The rear safety scanner of a driverless vehicle needs a holder on the floor plate. Its height matters, because it looks out through a narrow slot.

Measured from the floor's top, the vehicle's centre line and the scanner's upright mounting face:
- The scanner has four M6 threads, at ±55 mm across and 104 and 164 mm up.
- The floor has two M6 threads, at ±50 mm across and 28 mm ahead of the mounting face.
- Moving lift links come within 11 mm of the mounting face. They are 90 mm up and reach 20 mm to each side. Their pins and clips reach 25 mm, but stay 16 mm from the face. Everything fixed must stay 10 mm from them.
- Free floor: 160 mm wide and 45 mm ahead of the mounting face.
- The scanner weighs 3.3 kg, with its centre 75 mm behind the face. Jolts reach 3 g.

It works in a dry hull. Build 60 a year.

Threads in the floor and threads in an upright face ask for a simple angle. I cut it from 4 mm S235 and fold it once, then zinc plate it.

The upright is 140 mm wide and 179 high; the foot reaches 40 mm ahead. Both stay within the free floor. Six 6.6 mm holes take M6 screws, and their small play is enough to set the scanner.

A plain upright would stand only 7 mm from the moving links. A 60 mm square window, centred 90 mm up, takes the metal away there. Its sides are 5 mm outside the pins' ends, but those ends stay farther ahead, so more than 10 mm remains all round.

The window and the two lower scanner holes beside it make the weakest section, with 67 mm of width left. A 3 g jolt gives 97 N × 75 mm = 7.3 N m, which bends it with about 41 N/mm². That is a small part of the steel's yield, so no ribs or side flanges are needed.

CAD program (build123d, mm):

```python
"""Scanner bracket. Its window gives the rear lever and the tie links room when the deck is down."""

from math import asin, cos, degrees, radians
from build123d import *

SIDES = (1, -1)
PASS = {3: 3.4, 4: 4.5, 5: 5.5, 6: 6.6, 8: 9, 10: 11, 12: 13.5}
CLEARANCE = 25
FRONT_SLOT_Z = 118
REAR_SLOT_Z = 102
PLATE_T = 6
FLOOR_TOP = CLEARANCE + PLATE_T
SCANNER_BOLTS = [(x, z) for x in (-55, 55) for z in (120, 180)]
SCANNER_DROP = FRONT_SLOT_Z - REAR_SLOT_Z  # each scanner looks through the middle of its slot
BRACKET_T, FOOT_HOLE = 4, 28
STROKE, ARM, ARM_RISE = 76, 125, 100
SHAFT_Z = 256
ARM_UP, ARM_DOWN = degrees(asin(ARM_RISE / ARM)), degrees(asin((ARM_RISE - STROKE) / ARM))
SWING = ARM_UP - ARM_DOWN
LINK_R = 145
LINK_Z = SHAFT_Z - LINK_R * cos(radians(SWING / 2))


def outline(points, plane=Plane.XY):
    """A sketch through (u, v) or (u, v, corner radius)."""
    with BuildSketch(plane) as sketch:
        Polygon(*[p[:2] for p in points], align=None)
        for p in points:
            if len(p) > 2:
                fillet(sketch.vertices().sort_by_distance((p[0], p[1], 0))[0], p[2])
    return sketch.sketch


def elbow(corner, u_end, v_end, t, plane):
    """The section of a sheet folded once: from its outer corner one leg runs to u_end, the other to v_end."""
    u, v = corner
    du, dv = (t if u_end > u else -t), (t if v_end > v else -t)
    return outline([(u_end, v), (u, v, 2.25 * t if t > 3 else 2 * t), (u, v_end), (u + du, v_end),
                    (u + du, v + dv, 1.25 * t if t > 3 else t), (u_end, v + dv)], plane)


def holes(d, spots, plane=Plane.XY, depth=None):
    """Holes at (u, v) of a plane: right through, or so deep against its normal."""
    with Locations(*[plane.location * Pos(u, v, -depth / 2 if depth else 0) for u, v in spots]):
        Cylinder(d / 2, depth or 4000, mode=Mode.SUBTRACT)


width = 140
height = 195 - SCANNER_DROP
bolts = [(x, z - SCANNER_DROP) for x, z in SCANNER_BOLTS]
feet = 100
window = (60, 60, LINK_Z - FLOOR_TOP)

with BuildPart() as p:
    extrude(elbow((0, 0), FOOT_HOLE + 12, height, BRACKET_T, Plane.YZ), width / 2, both=True)
    holes(PASS[6], bolts, Plane.XZ)
    holes(PASS[6], [(s * feet / 2, FOOT_HOLE) for s in SIDES])
    if window:
        with BuildSketch(Plane.XZ):
            with Locations((0, window[2])):
                RectangleRounded(*window[:2], 8)
        extrude(amount=-BRACKET_T, mode=Mode.SUBTRACT)

result = p.part
```
